The rear tyres of a small robot stand partly outside its hull, and throw up water and grit. The hull covers a tyre as far as its skirt; this part carries the cover on from there to the tyre's middle.

- Skirt: upright, flat, 1.5 mm aluminium sheet, 99 mm high. The part sits on its outer face. The skirt ends 2 mm ahead of the hull's rear edge, which is that of the rear plate.
- Tyre: 300 mm in diameter, 100 mm wide. Its middle is 14.5 mm outside the skirt, and its top 16 mm below the skirt's lower edge.
- The axle is 180 mm ahead of the hull's rear edge, which the part may not pass.
- Nothing may stand out beyond the tyre, 64.5 mm from the skirt.
- Water must run off. No load but knocks.
- One on each side, ten a year.

A shallow box, open at the bottom and towards the hull, does this with straight folds only. It is 1.5 mm 5052, like the skirt that it is welded to, and is painted with it.

Its outer wall stands 14.5 mm from the skirt, level with the tyre's middle. It hangs down to the skirt's lower edge, so it keeps the 16 mm to the tyre. The roof slopes at 45 degrees, and water runs off outward.

The box is 269 mm long. It ends 0.5 mm short of the hull's rear edge, 179.5 mm behind the axle, but reaches only 89.5 mm ahead of the axle, as a tyre rolling forward throws dirt up behind. Both ends are closed by folded flaps, which also stiffen the thin wall. The rear flap lies just behind the skirt's end, and the weld fills the corner between them. Under the roof each flap leaves a slit 2.6 mm wide, which keeps the folds apart; in a box that is open below, it does no harm. Front and rear ends are alike, so the same piece fits both sides, and ten a year come from one cutting file.

The part in CadQuery (millimetres):

```python
"""Fender."""

import math
import cadquery as cq

SKIN = 1.5
HULL_LOW = 316
SKIRT_TOP = 415
HULL_REAR = 473
FENDER_FRONT, FENDER_OUT = 207, 13


def make_fender():
    """It stands on the skirt's outer face, x = 0, and reaches out to the tyre's middle. y = 0 is halfway along it, and z = 0 is the ground."""
    half, top = (HULL_REAR - FENDER_FRONT) / 2, SKIRT_TOP - SKIN
    knee = top - FENDER_OUT
    outer = FENDER_OUT + SKIN
    outer_knee = knee + SKIN * math.tan(math.radians(22.5))
    lean = SKIN * math.sqrt(0.5)

    # the side and the sloping roof, bent at the knee
    roof = (
        cq.Workplane("XZ")
        .polyline([
            (FENDER_OUT, HULL_LOW),
            (outer, HULL_LOW),
            (outer, outer_knee),
            (lean, top + lean),
            (0, top),
            (FENDER_OUT, knee),
        ])
        .close()
        .extrude(half - SKIN, both=True)
    )
    roof = roof.edges(cq.selectors.NearestToPointSelector((outer, 0, outer_knee))).fillet(2 * SKIN)
    roof = roof.edges(cq.selectors.NearestToPointSelector((FENDER_OUT, 0, knee))).fillet(SKIN)

    # the ends, bent round from the side
    base = cq.Workplane("XY", origin=(0, 0, HULL_LOW))
    height = top - HULL_LOW
    inside = (
        base.box(FENDER_OUT, 2 * half, height, centered=(False, True, False))
        .edges("|Z and >X")
        .fillet(SKIN)
    )
    end_outline = (
        cq.Workplane("XZ")
        .polyline([
            (0, HULL_LOW),
            (outer, HULL_LOW),
            (outer, knee - 3 + SKIN),
            (FENDER_OUT - SKIN, knee - 3 + SKIN),
            (0, top - 3),
        ])
        .close()
        .extrude(half + 2 * SKIN, both=True)
    )
    ends = (
        base.box(outer, 2 * (half + SKIN), height, centered=(False, True, False))
        .edges("|Z and >X")
        .fillet(2 * SKIN)
        .cut(inside)
        .intersect(end_outline)
    )
    return roof.union(ends)


result = make_fender()
```
